At dusk an LED lights the ground for the mower's cameras. It needs a clear cover in the dark front window of the camera head.

Measure from the window's front face, positive forward. The window is polycarbonate, 2 mm thick here, with an opening of 22 x 8 mm whose corners have a 3.5 mm radius. Behind it at least 15 mm are free in depth, and 5 mm all round the opening. The cover goes in from behind, before the window is fitted.

Rain and hose water strike the front, and the joint must keep them out. Don't stand more than 0.5 mm proud, or dirt will gather at the edge. There is no load beyond a wiping cloth. We need 60,000 a year.

The window is polycarbonate, so the lens is too: both grow alike in the sun, and the adhesive joint isn't sheared. It is injection moulded clear in a polished tool, which gives its faces their finish.

The front part measures 21.9 x 7.9 mm and leaves 0.05 mm a side in the opening, too little for dirt to settle in. It stands 0.2 mm proud, so a wiping cloth reaches its whole face.

Behind the window a flange 1.2 mm thick overlaps the opening by 1.5 mm all round. It sets the depth, gives the adhesive a closed land, and keeps the lens from being pushed out forward. The tool parts at this flange, out of sight. Both faces are flat, so the lens passes the LED's beam without shaping it.

CAD program (build123d, mm):

```python
"""Fill light lens."""

import math
from build123d import *

def rect(width, length, radius=0, x=0, y=0):
    return [(x + i * width / 2, y + j * length / 2, radius) for i, j in ((1, -1), (1, 1), (-1, 1), (-1, -1))]


def inset(points, by):
    """The corners of an outline whose sides have moved inward; by is one distance, or one for each corner."""
    at = [Vector(p[0], p[1]) for p in points]
    hand = math.copysign(1, sum(a.cross(b).Z for a, b in zip(at, at[1:] + at[:1])))
    out = []
    for k, p in enumerate(points):
        u, v = (at[k] - at[k - 1]).normalized(), (at[(k + 1) % len(at)] - at[k]).normalized()
        step, radius = by[k] if isinstance(by, list) else by, p[2] if len(p) > 2 else 0
        corner = at[k] + Vector(0, 0, hand).cross(u + v) * (step / (1 + u.dot(v)))
        out.append((corner.X, corner.Y, radius and max(radius - math.copysign(1, hand * u.cross(v).Z) * step, 0.8)))
    return out


def sketch(points, z=0, on=Plane.XY):
    """A closed outline of lines and corner arcs, z above a plane."""
    at, corners = [Vector(p[0], p[1], z) for p in points], []
    for k, p in enumerate(points):
        u, v = (at[k - 1] - at[k]).normalized(), (at[(k + 1) % len(at)] - at[k]).normalized()
        half, radius = math.radians(u.get_angle(v)) / 2, p[2] if len(p) > 2 else 0
        reach = radius / math.tan(half)
        corners.append((at[k] + u * reach, at[k] + (u + v).normalized() * (radius / math.sin(half) - radius), at[k] + v * reach) if radius else (at[k],))
    edges = []
    for corner, following in zip(corners, corners[1:] + corners[:1]):
        edges += [Edge.make_three_point_arc(*corner)] if len(corner) > 1 else []
        edges += [Edge.make_line(corner[-1], following[0])] if (corner[-1] - following[0]).length > 1e-6 else []
    return on * Face(Wire(edges))


def prism(points, z0, z1, draft=1.0, on=Plane.XY):
    """The outline at z0, drawn out to z1 and narrowing on the way."""
    solid, way = Solid.extrude(sketch(points, z0), (0, 0, z1 - z0)), math.copysign(1, z1 - z0)
    if draft:
        walls = [face for face in solid.faces() if abs(face.normal_at().Z) < 0.5]
        solid = solid.draft(walls, Plane((0, 0, z0), z_dir=(0, 0, way)), draft)
    return on * solid


LIGHT = rect(22, 8, 3.5)

with BuildPart() as lens:
    add(prism(inset(LIGHT, 0.05), -2, 0.2, 0))
    add(prism(inset(LIGHT, -1.5), -2, -3.2, 0))

result = lens.part
```
